This lid closes the gear case of a robot gripper and holds the upper bearings of four upright shafts. Heights are from the joint face; x and y from the central shaft.

- Case: x ±145, y -185 to 165; end faces 104 wide, corners falling back 36.
- Bearings, undersides at 10: 15 x 28 x 7 in the centre; 45 x 58 x 7 at radius 130, at -90°, 30° and 150°, each under a 45 x 52 x 4 lip seal. Shaft end play 0.2.
- Gears reach height 9: tip radius 20 in the centre, 45 at radius 61, 28 at radius 130. The middle three have 50 mm hubs up to 13 and screws up to 17.1.
- Dowels, 6 mm, 8 high: (100, -152), (-100, 132).
- M6 threads: (0, 141), (±122.1, -70.5), (±56, -137), (±86, 104). M5: radius 26, at 90°, 210° and 330°.
- Arms sweep at height 24.
- 3 kN radially on any outer bearing; low mass; 150 a year.

The lid must hold four bearings in line with seats in the case below, and stay light.

I mill it from 6061-T6 and hard anodise it. Bearing seats, dowel hole and dowel slot are cut in one set-up from below, so they keep their places to each other.

The outer seats set the thickness: 10 to the bearing, 7.2 for bearing and end play, a 1.3 ledge and a 4.5 seal seat make 23 mm. That leaves 1 mm under the arms.

One dowel enters a round hole. The other enters a slot 2 mm longer, along the line of both, so their distance needn't match exactly.

The gear room is 10 deep, with 60 mm recesses 18 deep over the idler hubs. Pockets beside and behind the gears are also 18 deep and leave a 5 mm roof. Beside the two side gears the wall is 2.9 mm. Screw heads are sunk by 0.4, and the top edge has a 5 mm round.

CAD program (FreeCAD, mm):

```python
"""Cover. The origin lies on the seam."""

import math
import FreeCAD as App
import Part
from FreeCAD import Vector

FRONT, BACK, WIDTH = -185, 165, 290
END_FLAT, CORNER_RUN, CORNER_R = 104, 36, 6
Z_SEAM = 56
Z_TOP = 79
COVER_H = Z_TOP - Z_SEAM
COVER_ROUND = 5
LEAD, SMALL_LEAD = 0.5, 0.3  # lead-in chamfers of seats; the first also breaks the outer edge at the seam
REAM_STOCK, REAM_ROOM = 0.2, 1  # a dowel hole's core is narrower and deeper by these
SPOKES = (-90, 30, 150)
MODULE = 2
PINION_TEETH, IDLER_TEETH, FINGER_TEETH = 18, 43, 26
PINION_R, IDLER_R, FINGER_R = (MODULE * n / 2 for n in (PINION_TEETH, IDLER_TEETH, FINGER_TEETH))
IDLER_CIRCLE = PINION_R + IDLER_R
PIVOT_CIRCLE = IDLER_CIRCLE + IDLER_R + FINGER_R
Z_CEILING = 66
GEAR_ROOM, PINION_ROOM_D = 1.5, 42
B6902 = (15, 28, 7, 19.2)
B6809 = (45, 58, 7, 49)
SLIP_FIT = 0.03
END_PLAY = 0.2  # of the pinion and the finger shafts, under the cover
RELIEF, ABUTMENT = 1, 2  # room over the central bearing's inner ring, and the ledge over its outer ring
SEAL_D = 52
SEAL_SEAT = 4.5
SEAL_LEDGE_D = 50.5
HUB_SCREW_R, RIM_SCREW_R, FRONT_SCREW = 26, 141, (56, -137)
REAR_SCREW, DOWEL_AT = (86, 104), ((100, -152), (-100, 132))
HEAD_SUNK = 0.4
DOWEL_D = 6
DOWEL_DEPTH = 8.5
DOWEL_SLOT = 2  # the cover's seat for the rear dowel is longer by this, along the line of both dowels
POCKET_X, POCKET_Y, POCKET_R, POCKET_WALL, SCREW_BOSS_R = (54, 137), (-140, 26), 8, 4, 9
REAR_POCKET_W, REAR_POCKET_Y, IDLER_RECESS_D = 150, (82, 132), 60
Z_ROOF = 74
THREAD = {3: (0.5, 3.4, 5.5, 2.5), 4: (0.7, 4.5, 7, 3), 5: (0.8, 5.5, 8.5, 4), 6: (1, 6.6, 10, 5), 8: (1.25, 9, 13, 6), 10: (1.5, 11, 16, 8), 12: (1.75, 13.5, 18, 10)}
COUNTERBORE = {5: 9.5, 6: 11}
UP, DOWN = Vector(0, 0, 1), Vector(0, 0, -1)


def polar(radius, angle):
    return radius * math.cos(math.radians(angle)), radius * math.sin(math.radians(angle))


def both_sides(x, y):
    return [(x, y), (-x, y)]


PIVOTS = [polar(PIVOT_CIRCLE, a) for a in SPOKES]
IDLERS = [polar(IDLER_CIRCLE, a) for a in SPOKES]
DOWEL_ANGLE = math.degrees(math.atan2(DOWEL_AT[1][1] - DOWEL_AT[0][1], DOWEL_AT[1][0] - DOWEL_AT[0][0]))
HUB_SCREWS = [polar(HUB_SCREW_R, a + 180) for a in SPOKES]
RIM_SCREWS = [polar(RIM_SCREW_R, a + 180) for a in SPOKES] + both_sides(*FRONT_SCREW) + both_sides(*REAR_SCREW)


def point_length(d):
    """The cone of a 118 degree drill."""
    return d / 2 / math.tan(math.radians(59))


def bore(place, z, way, d, depth, lead=0.0):
    """A flat-floored hole into the face at z, with a lead-in chamfer."""
    mouth = Vector(place[0], place[1], z)
    hole = Part.makeCylinder(d / 2, depth - lead, mouth + way * lead, way)
    if lead:
        hole = hole.fuse(Part.makeCone(d / 2 + lead, d / 2, lead, mouth, way))
    return hole


def dowel_hole(place, d, depth):
    """A reamed blind hole over its core hole."""
    x, y = place
    core, drilled = round(d - REAM_STOCK, 1), depth + REAM_ROOM
    return bore(place, 0, UP, d, depth, SMALL_LEAD).multiFuse([
        Part.makeCylinder(core / 2, drilled - depth, Vector(x, y, depth)),
        Part.makeCone(core / 2, 0, point_length(core), Vector(x, y, drilled)),
    ])


def upright_edges(shape):
    return [e for e in shape.Edges if e.BoundBox.ZLength > 1]


def body(height):
    right = [(END_FLAT / 2, FRONT), (WIDTH / 2, FRONT + CORNER_RUN), (WIDTH / 2, BACK - CORNER_RUN), (END_FLAT / 2, BACK)]
    points = [Vector(x, y, 0) for x, y in right + [(-x, y) for x, y in reversed(right)]]
    block = Part.Face(Part.makePolygon(points + points[:1])).extrude(Vector(0, 0, height))
    return block.makeFillet(CORNER_R, upright_edges(block))


def gear_room(depth):
    room = Part.makeCylinder(PINION_ROOM_D / 2, depth)
    idlers = [Part.makeCylinder(IDLER_R + MODULE + GEAR_ROOM, depth, Vector(x, y, 0)) for x, y in IDLERS]
    fingers = [Part.makeCylinder(FINGER_R + MODULE + GEAR_ROOM, depth, Vector(x, y, 0)) for x, y in PIVOTS]
    return room.multiFuse(idlers + fingers).removeSplitter()


def side_pockets(depth):
    (x0, x1), (y0, y1) = POCKET_X, POCKET_Y
    boss_x, boss_y = polar(RIM_SCREW_R, SPOKES[2] + 180)
    step_x, step_y = FRONT_SCREW[0] + SCREW_BOSS_R, FRONT_SCREW[1] + 2 * POCKET_R + SCREW_BOSS_R

    # The wall around the idler's room cuts off the pocket's inner rear corner
    idler_x, idler_y = IDLERS[1]
    wall_r = IDLER_R + MODULE + GEAR_ROOM + POCKET_WALL
    wall_start = Vector(idler_x + math.sqrt(wall_r**2 - (y1 - idler_y)**2), y1, 0)
    wall_end = Vector(x0, idler_y - math.sqrt(wall_r**2 - (x0 - idler_x)**2), 0)
    wall_mid = Vector(idler_x, idler_y, 0) + Vector(*polar(wall_r, -45), 0)
    boss_start = Vector(boss_x, boss_y - SCREW_BOSS_R, 0)
    boss_end = Vector(boss_x, boss_y + SCREW_BOSS_R, 0)

    front = Part.makePolygon([
        wall_end,
        Vector(x0, step_y, 0),
        Vector(step_x, step_y - (step_x - x0), 0),
        Vector(step_x, y0, 0),
        Vector(x1, y0, 0),
        Vector(x1, boss_y - SCREW_BOSS_R, 0),
        boss_start,
    ])
    boss = Part.Arc(boss_start, Vector(boss_x - SCREW_BOSS_R, boss_y, 0), boss_end).toShape()
    rear = Part.makePolygon([boss_end, Vector(x1, boss_y + SCREW_BOSS_R, 0), Vector(x1, y1, 0), wall_start])
    wall = Part.Arc(wall_start, wall_mid, wall_end).toShape()

    profile = Part.Wire(front.Edges + [boss] + rear.Edges + [wall])
    pocket = Part.Face(profile).extrude(Vector(0, 0, depth))
    corners = [e for e in upright_edges(pocket) if abs(e.CenterOfMass.x - boss_x) > 0.01]
    pocket = pocket.makeFillet(POCKET_R, corners)
    return [pocket, pocket.mirror(Vector(0, 0, 0), Vector(1, 0, 0))]


def rear_pocket(depth):
    pocket = Part.makeBox(REAR_POCKET_W, REAR_POCKET_Y[1] - REAR_POCKET_Y[0], depth, Vector(-REAR_POCKET_W / 2, REAR_POCKET_Y[0], 0))
    return pocket.makeFillet(POCKET_R, upright_edges(pocket))


def dowel_slot(z=0.0, lead=0.0):
    """The slot's outline at height z."""
    x, r = DOWEL_SLOT / 2, (DOWEL_D + SLIP_FIT) / 2 + lead
    a, b, c, d = Vector(-x, -r, 0), Vector(x, -r, 0), Vector(x, r, 0), Vector(-x, r, 0)
    slot = Part.Wire([
        Part.LineSegment(a, b).toShape(),
        Part.Arc(b, Vector(x + r, 0, 0), c).toShape(),
        Part.LineSegment(c, d).toShape(),
        Part.Arc(d, Vector(-x - r, 0, 0), a).toShape(),
    ])
    slot.Placement = App.Placement(Vector(DOWEL_AT[1][0], DOWEL_AT[1][1], z), App.Rotation(Vector(0, 0, 1), DOWEL_ANGLE))
    return slot


ceiling, roof = Z_CEILING - Z_SEAM, Z_ROOF - Z_SEAM

cover = body(COVER_H)
cover = cover.makeFillet(COVER_ROUND, [e for e in cover.Edges if e.BoundBox.ZMin > COVER_H - 0.01])
cover = cover.makeChamfer(LEAD, [e for e in cover.Edges if e.BoundBox.ZMax < 0.01])

cuts = []
for size, places in ((6, RIM_SCREWS), (5, HUB_SCREWS)):
    for place in places:
        cuts.append(bore(place, COVER_H, DOWN, THREAD[size][1], COVER_H))
        cuts.append(bore(place, COVER_H, DOWN, COUNTERBORE[size], size + HEAD_SUNK))

# Gear room, bearing and seal seats, dowel hole and slot, and lightening pockets
cuts += [gear_room(ceiling), *side_pockets(roof), rear_pocket(roof)]
for place in IDLERS:
    cuts.append(bore(place, ceiling, UP, IDLER_RECESS_D, roof - ceiling))
for place in PIVOTS:
    cuts.append(bore(place, ceiling, UP, B6809[1], B6809[2] + END_PLAY, SMALL_LEAD))
    cuts.append(bore(place, ceiling, UP, SEAL_LEDGE_D, COVER_H))
    cuts.append(bore(place, COVER_H, DOWN, SEAL_D, SEAL_SEAT, LEAD))
cuts.append(bore((0, 0), ceiling, UP, B6902[1], B6902[2] + END_PLAY, LEAD))
cuts.append(bore((0, 0), ceiling, UP, B6902[1] - 2 * ABUTMENT, B6902[2] + END_PLAY + RELIEF))
cuts.append(dowel_hole(DOWEL_AT[0], DOWEL_D + SLIP_FIT, DOWEL_DEPTH))
cuts.append(Part.Face(dowel_slot()).extrude(Vector(0, 0, DOWEL_DEPTH)))
cuts.append(Part.makeLoft([dowel_slot(0, SMALL_LEAD), dowel_slot(SMALL_LEAD)], True, True))

for tool in cuts:
    cover = cover.cut(tool)

result = cover.removeSplitter()
Part.show(result)
```
